A stirrer's motor hangs upright under the sheet-metal cover of the case, and this part holds it there. Datum: the motor's axis and the cover's underside.

The motor is 42 mm across and 66 mm long and weighs 330 g. Its upper face must sit 10 mm below the cover, which sets the height of the magnets on its shaft. That face has a bearing boss, 17.5 mm across and 4.5 mm high, and two M4 threads 29 mm apart, 6 mm deep. The 5 mm shaft goes up through the cover.

Four M3 studs point down from the cover at (±39.5, ±10), 7 mm long. Torque stays below 0.2 N·m. The air inside is warm and dry. 3,000 a year.

The motor's face has to hang 10 mm below the cover, with screw heads in between. A hat-shaped strip gives exactly that: a trough 10 mm deep for the motor and two flanges against the cover. It is 1 mm galvanised steel, laser cut and bent four times, and needs no paint in dry air.

The trough is 64 mm wide outside. A 20 mm hole clears the bearing boss, and two 4.5 mm holes take M4 screws from above. With lock washers their heads rise 4.6 mm from the motor's face, well short of the cover, but they can only be reached before the bracket goes up, so the motor is screwed on first.

The flanges reach 46 mm from the axis, with 4 mm holes for the studs. An M3 nut there stands about 4.5 mm from the trough's wall. The load is slight: 0.2 N·m shared by four studs 41 mm out is 1.2 N each.

The part in CadQuery (millimetres):

```python
"""Motor bracket. z = 0 is the motor's upper face, 10 mm below the cover's underside."""

import cadquery as cq

SHEET, BEND_R = 1, 1
M3_WIDE = 4
M4_CLEAR = 4.5
BRACKET_SPAN, BRACKET_L, BRACKET_W, BRACKET_H = 64, 92, 32, 10
BRACKET_STUDS = [(x, y) for x in (-39.5, 39.5) for y in (-10, 10)]
MOTOR_PITCH = 29
BEARING_HOLE = 20


def bends(body, inner):
    """The sharp edges on the inside or the outside of the bends."""
    low, high = SHEET / 2, BRACKET_H - SHEET / 2
    return (
        body.edges("|Y")
        .filter(lambda e: abs(e.Center().x) < BRACKET_L / 2 - SHEET)
        .filter(lambda e: (low < e.Center().z < high) == inner)
    )


end, outside, inside = BRACKET_L / 2, BRACKET_SPAN / 2, BRACKET_SPAN / 2 - SHEET
bracket = (
    cq.Workplane("XZ")
    .polyline([
        (-end, BRACKET_H - SHEET),
        (-outside, BRACKET_H - SHEET),
        (-outside, 0),
        (outside, 0),
        (outside, BRACKET_H - SHEET),
        (end, BRACKET_H - SHEET),
        (end, BRACKET_H),
        (inside, BRACKET_H),
        (inside, SHEET),
        (-inside, SHEET),
        (-inside, BRACKET_H),
        (-end, BRACKET_H),
    ])
    .close()
    .extrude(BRACKET_W / 2, both=True)
)
bracket = bends(bracket, inner=True).fillet(BEND_R)
bracket = bends(bracket, inner=False).fillet(BEND_R + SHEET)

holes = (
    cq.Workplane("XY")
    .circle(BEARING_HOLE / 2)
    .pushPoints([(s * MOTOR_PITCH / 2, 0) for s in (-1, 1)])
    .circle(M4_CLEAR / 2)
    .pushPoints(BRACKET_STUDS)
    .circle(M3_WIDE / 2)
    .extrude(BRACKET_H)
)

result = bracket.cut(holes)
```
